This shaft carries one drive wheel of an indoor transport vehicle and connects it to its reducer. Lengths run outward from the inner face of the arm that holds it.

- Two 6205 bearings (25 x 52 x 15) sit at 8 to 23 and 31 to 46. Their inner rings are pressed on.
- The reducer's hollow output, bore 18 with a 6 mm keyway, reaches from -30 to 3.5.
- A lip seal for a 32 mm shaft runs at 51 to 58.
- The wheel hub has a 25 mm bore with an 8 mm keyway, from 67.5 to 94. It must come off for service without disturbing the bearings.
- The wheel's middle is at 77.5. It carries 790 N, and 2,700 N if the suspension hits its stop.
- The tyre slips at 40 N m; a jammed wheel can see the drive's peak of 100 N m.
- 80 a year.

Everything on this shaft has to run true, so it is turned from C45 bar, with both keyways milled in one set-up.

A 32 mm collar from 46 to 67.5 does three jobs: it stops against the outer bearing, gives the seal its running surface and locates the hub. A circlip groove at the inner bearing holds the shaft the other way. The tip ends at 93.5, half a millimetre inside the hub, so an M8 screw in the end clamps the hub and not the shaft.

At the outer bearing, 2,700 N x 39 mm bends the 25 mm section to 69 MPa. The 18 mm stub is weakest at its 3.5 mm keyway. Taken as a 14.5 mm round, it sees 67 MPa of shear at 40 N m and 167 in a jam, below C45's shear yield of roughly 200. The reducer key sees about 110 MPa at 40 N m and 280 in a jam, which is acceptable only as a rare event.

The part in CadQuery (millimetres):

```python
"""Axle."""

import cadquery as cq

PITCH = {8: 1.25}  # ISO metric coarse
LEAD = 0.5  # lead-in chamfer
AXLE_THREAD = 19
BEARING = (25, 52, 15)  # 6205
BEARING_AT = (8, 31)
PILOT = (60, 4)
COLLAR = (BEARING_AT[1] + BEARING[2], 67.5, 32)  # from, to, diameter
AXLE_END, AXLE_STUB, AXLE_TIP = -28, 18, 93.5
CIRCLIP = (23.9, 1.2)  # DIN 471 groove and ring
KEYS = {"hub": (8, 7, 20, 80.5, 4, BEARING[0]), "reducer": (6, 6, 22, -13, 3.5, AXLE_STUB)}


def spun(profile):
    """A profile of (diameter, z), revolved about z."""
    return cq.Workplane("XZ").polyline([(d / 2, z) for d, z in profile]).close().revolve(360, (0, 0, 0), (0, 1, 0))


def tapped(body, size, depth):
    """A blind thread in the top face; its core hole goes two pitches further."""
    body = body.faces(">Z").workplane().hole(size, depth)
    return body.faces(">Z").workplane().hole(round(size - PITCH[size] + 0.01, 1), depth + 2 * PITCH[size])


def key_seat(name):
    width, _, length, place, depth, shaft = KEYS[name]
    floor = shaft / 2 - depth
    return cq.Workplane("XZ").workplane(offset=floor).center(0, place).slot2D(length, width, 90).extrude(shaft - floor)


d, (start, end, collar), groove = BEARING[0], COLLAR, BEARING_AT[0]
part = spun([(0, AXLE_END), (AXLE_STUB - 2, AXLE_END), (AXLE_STUB - 0.02, AXLE_END + 1), (AXLE_STUB - 0.02, PILOT[1]), (d - 1, PILOT[1]), (d + 0.01, PILOT[1] + LEAD),
             (d + 0.01, groove - 1.5), (CIRCLIP[0], groove - 1.5), (CIRCLIP[0], groove), (d + 0.01, groove), (d + 0.01, start), (collar - 2, start), (collar, start + 2),
             (collar, end - LEAD), (collar - 1, end), (d - 0.02, end), (d - 0.02, AXLE_TIP - 1), (d - 2, AXLE_TIP), (0, AXLE_TIP)])
part = tapped(part, 8, AXLE_THREAD)
for name in KEYS:
    part = part.cut(key_seat(name))

result = part
```
